A crawler's hollow wheels flood through small filters, and their outer ends need a removable lid that keeps steel chips and rust from the magnet inside.

- Seat: a recess 161.4 mm in diameter and 2 mm deep in the wheel's ring, open inside 149 mm.
- Sixteen M2.5 threads in the seat on a 77 mm radius, the first at 4°.
- A fixed shaft ends 1 mm behind the seat's plane, on the axis; a fixed arm stands 2.5 mm behind it.
- Air trapped in a dive lags behind the water: 0.4 bar from outside when lowered on a line, 0.8 bar if the crawler sinks freely.
- It may stand out of the recess by 1 mm at most, with no screw heads proud.
- Salt water and scrapes; 450 a year.

The lid is a plate under outside pressure with a shaft end 1 mm behind its middle, so stiffness decides the thickness. At 2.5 mm, and with an edge that merely rests on its seat, 0.4 bar bends it 0.77 mm and stresses it to 44 MPa. It stays clear. At 0.8 bar the deflection lies between 0.4 mm with a clamped edge and 1.5 mm with a resting one. A free sink may therefore press it on the shaft, without yielding it at 88 MPa; that is to be tested.

Aluminium 5052 stands sea water well and is laser cut flat, then countersunk for sixteen M2.5 screws and painted. The countersinks are 5.6 mm across and leave more than 1 mm of plate beneath the heads.

The diameter is 161 mm, for 0.2 mm of play all round. The face stands 0.5 mm out of the recess.

The part in CadQuery (millimetres):

```python
"""Cover disc."""

import cadquery as cq

DISC_D = 161
DISC_T = 2.5
DISC_SCREW_ANGLE = 4
CLEAR = {2: 2.4, 2.5: 2.9, 3: 3.4, 4: 4.5, 5: 5.5, 6: 6.6}


def countersunk(wp, d):
    """Holes for ISO 10642 screws."""
    return wp.cskHole(CLEAR[d], 2.24 * d, 90)


disc = cq.Workplane("XY").circle(DISC_D / 2).extrude(DISC_T)
screws = disc.faces(">Z").workplane(origin=(0, 0, DISC_T)).polarArray(77, DISC_SCREW_ANGLE, 360, 16)

result = countersunk(screws, 2.5)
```
